In a robot vacuum cleaner's dust bin, dirty air fills the front room, rises through a filter and returns down a rear channel to the fan. This part holds the filter between bin and cover. Datum: bin rim; x from the middle, y rearward from the robot's centre.

- Bin rim: 112.0 × 98.3 mm outside, y −32.8 to 65.5, walls 2 mm. A partition 1.2 mm thick at y 52 parts room and channel.
- Cover: same outline and walls; its edge, and ribs that press on the filter, lie 1.6 mm above the rim.
- Filter: 94 × 44 × 11 mm, centred at y 23. 
- The bin's inlet and flap need the space ahead of y −10.
- The way down to the channel needs at least 550 mm².
- No air may pass round the filter.
- Lifted out and rinsed by the owner.
- 60,000 a year.

Leakage decides the shape. A flat 1.6 mm plate fills the gap between bin and cover, and thin lips on both faces lap the walls: 2.5 mm down into the bin's room and channel, 2 mm up into the cover. Air that tries to slip past must turn twice through a 0.1 mm gap.

The filter drops into a basket with 1.6 mm walls, so its top lies level with the plate and the cover's ribs hold it down. The basket's floor is a grid of eighteen openings, 13 × 12 mm, with 2 mm bars. That leaves about two thirds of the filter open and stops large fluff from reaching the pleats.

Behind the partition two windows, each about 45 × 7 mm, lead the clean air down. Together they have about 615 mm².

ABS stands rinsing. Basket, lips and windows are drafted along one pull, so the injection mould has no slides.

CAD program (CadQuery, mm):

```python
"""Filter tray. The bin's rim lies at z = 14, and z points down, into the bin; x and y are the brief's."""

import math
import cadquery as cq

DRAFT = 0.6
CORNER_R, ROOT_R = 1.0, 0.8  # inside corners between walls, and at the roots of thin walls and ribs
RUNNING = 0.2
MOUTH_Y = -26.7
MOUTH = (62.0, 11.2)
BIN_X = 55.5
BIN_REAR = 65.0
BIN_FLOOR = 61.5
BIN_RIM = 14.0
BIN_WALL = 2.0
PARTITION_Y = 52.0
FILTER, FILTER_Y, TRAY_T = (94.0, 44.0, 11.0), 23.0, 1.6


def lean(height, angle=DRAFT):
    return height * math.tan(math.radians(angle))


def prism(x, y, radii, z0, z1, narrows=DRAFT):
    """A block over the spans x and y at z0, drawn out to z1; it narrows on the way by that draft. The radii are those of its front and rear corners."""
    sketch = cq.Sketch().rect(x[1] - x[0], y[1] - y[0])
    for side, r in zip(("<Y", ">Y"), radii):
        if r:
            sketch = sketch.vertices(side).fillet(r).reset()
    return (
        cq.Workplane("XY", origin=((x[0] + x[1]) / 2, (y[0] + y[1]) / 2, z0))
        .placeSketch(sketch)
        .extrude(z1 - z0, taper=narrows)
    )


def standing(x, y, radii, tip, root):
    """A boss, rib or pocket that has the given size at its tip and widens to its root."""
    grow = lean(abs(tip - root))
    return prism(
        (x[0] - grow, x[1] + grow),
        (y[0] - grow, y[1] + grow),
        [r + grow if r else 0 for r in radii],
        root,
        tip,
    )


BIN_FRONT = MOUTH_Y - MOUTH[1] / 2


def bin_outline(grow=0.0):
    """The bin's spans in x and y at its rim, and its corner radius there."""
    grow += lean(BIN_FLOOR - BIN_RIM)
    return (-BIN_X - grow, BIN_X + grow), (BIN_FRONT - grow, BIN_REAR + grow), 4.5 + grow


def filter_outline(grow=0.0):
    x, y = FILTER[0] / 2 + grow, FILTER[1] / 2 + grow
    return (-x, x), (FILTER_Y - y, FILTER_Y + y)


top, floor = BIN_RIM - TRAY_T, BIN_RIM - TRAY_T + FILTER[2]

x, y, r = bin_outline()
tray = prism(x, y, (r, r), BIN_RIM, top)

# The filter's frame, with a fillet round its root
tray = (
    tray.union(standing(*filter_outline(TRAY_T), (2.6, 2.6), floor + TRAY_T, top + 0.5))
    .edges(
        cq.selectors.BoxSelector(
            (-FILTER[0] / 2 - 3, FILTER_Y - FILTER[1] / 2 - 3, BIN_RIM - 0.1),
            (FILTER[0] / 2 + 3, FILTER_Y + FILTER[1] / 2 + 3, BIN_RIM + 0.1),
            boundingbox=True,
        )
    )
    .fillet(ROOT_R)
)

# Lips lap the walls of both rooms and of the cover, so that the air must take the filter
lip_x, lip_y, lip_r = bin_outline(-BIN_WALL - RUNNING / 2)
room_x, room_y, room_r = bin_outline(-BIN_WALL - 1.3)
lip_gap, room_gap = (1.2 + RUNNING) / 2, 3.8 / 2
lip_top = BIN_RIM + 2.5

front_lip = prism(
    lip_x, (lip_y[0], PARTITION_Y - lip_gap), (lip_r, CORNER_R), BIN_RIM, lip_top
).cut(standing(room_x, (room_y[0], PARTITION_Y - room_gap), (room_r, 0), BIN_RIM, lip_top))
rear_lip = prism(
    lip_x, (PARTITION_Y + lip_gap, lip_y[1]), (CORNER_R, lip_r), BIN_RIM, lip_top
).cut(standing(room_x, (PARTITION_Y + room_gap, room_y[1]), (0, room_r), BIN_RIM, lip_top))
cover_lip = prism(lip_x, lip_y, (lip_r, lip_r), top, top - 2).cut(
    standing(room_x, room_y, (room_r, room_r), top, top - 2)
)
tray = tray.union(front_lip).union(rear_lip).union(cover_lip)

# The filter's pocket, and the grid over it
tray = tray.cut(standing(*filter_outline(), (1, 1), floor, top))
windows = (
    cq.Workplane("XY", origin=(0, FILTER_Y, floor))
    .rarray(15, 14, 6, 3)
    .rect(13, 12)
    .extrude(TRAY_T, taper=2)
)
tray = tray.cut(windows)

slot = prism((2, BIN_X - 8), (PARTITION_Y + 2.3, BIN_REAR - 3.8), (1, 1), top, BIN_RIM, 2)
tray = tray.cut(slot).cut(slot.mirror("YZ"))

result = tray
```
